Design the pinion for a small servo motor: 15,300 rpm, 4.1 mN m at stall, greased, 100,000 a year. All heights are from the motor's front face.

The shaft is 1.5 mm and ends at 4.3. Between 2.4 and 4.0 it has six narrow knurl ridges, 1.58 across. The pinion drives a 50-tooth brass wheel at 5 to 1: module 0.3, 20 degrees, profile shift -0.4, teeth thinned by 0.04 mm for backlash, 9.0 mm away, rim from 2.7 to 4.1. A fixed roof begins at 4.6, and the motor's boss ends at 1.2. The motor is fitted with its pinion already on, through a 4.51 mm hole.

Five to one on 50 teeth means ten teeth. At that count a plain tooth undercuts, so the profile is shifted by +0.4. That also balances the wheel's -0.4 and keeps the centres at 9.0 mm.

The tips come out at 3.84 mm and pass the 4.51 mm hole. The root is 2.49 mm, which leaves 0.5 mm of wall round the shaft. A full press on so thin a ring would strain it all round, so the bore is 1.5 mm with a tolerance of 0 to +0.025, slips over the plain shaft, and only the six ridges bite.

Tooth force at stall is 4.1 mN m / 1.5 mm = 2.7 N, light enough for brass. It is turned, drilled and reamed from bar, parted off and hobbed. A length of 2.2 mm covers the wheel's rim with some to spare at both faces and ends level with the shaft.

The part in FreeCAD (millimetres):

```python
"""Motor pinion. z = 0 is its lower end, 2.1 above the motor's front face."""

import math

import FreeCAD as App
import Part
from FreeCAD import Vector

PRESSURE_ANGLE = 20
FAST_SHIFT = 0.4
EDGE = 0.1
MOTOR_PINION_L = 2.2
MOTOR_SHAFT_D = 1.5

module = 0.3
teeth = 10
thickness = MOTOR_PINION_L
bore = MOTOR_SHAFT_D

pressure = math.radians(PRESSURE_ANGLE)
tip = module * (teeth + 2 + 2 * FAST_SHIFT) / 2
root = module * (teeth - 2.5 + 2 * FAST_SHIFT) / 2
base = module * teeth * math.cos(pressure) / 2
outer = tip + 0.05 * module


def polar(radius, radians):
    return Vector(radius * math.cos(radians), radius * math.sin(radians), 0)


def flank(radius, side):
    """A point on the side of the tooth gap that is centred on +x."""
    tooth = (math.pi / 2 + 2 * FAST_SHIFT * math.tan(pressure)) / teeth
    slope = math.acos(min(base / radius, 1))
    half_tooth = tooth + math.tan(pressure) - pressure - math.tan(slope) + slope
    return polar(radius, side * (math.pi / teeth - half_tooth))


def tooth_gaps():
    """The gaps between involute teeth; one tooth points along +x."""
    middle = base + 0.4 * (outer - base)
    point = Vector(outer + module, 0, 0)
    profile = Part.Wire([
        Part.makeLine(flank(root, 1), flank(base, 1)),
        Part.Arc(flank(base, 1), flank(middle, 1), flank(outer, 1)).toShape(),
        Part.makeLine(flank(outer, 1), point),
        Part.makeLine(point, flank(outer, -1)),
        Part.Arc(flank(outer, -1), flank(middle, -1), flank(base, -1)).toShape(),
        Part.makeLine(flank(base, -1), flank(root, -1)),
        Part.makeLine(flank(root, -1), flank(root, 1)),
    ])
    gap = Part.Face(profile).extrude(Vector(0, 0, thickness))
    return [gap.rotated(Vector(0, 0, 0), Vector(0, 0, 1), (i + 0.5) * 360 / teeth) for i in range(teeth)]


# The blank's section as (radius, z)
section = [
    (bore / 2, thickness - EDGE),
    (bore / 2 + EDGE, thickness),
    (tip - EDGE, thickness),
    (tip, thickness - EDGE),
    (tip, EDGE),
    (tip - EDGE, 0),
    (bore / 2 + EDGE, 0),
    (bore / 2, EDGE),
]
points = [Vector(r, 0, z) for r, z in section]
blank = Part.Face(Part.makePolygon(points + points[:1])).revolve(Vector(0, 0, 0), Vector(0, 0, 1), 360)
# Turned so that the seam falls in a gap and leaves the teeth whole
blank = blank.rotated(Vector(0, 0, 0), Vector(0, 0, 1), 180 / teeth)

wheel = blank.cut(tooth_gaps())

result = wheel
Part.show(result)
```
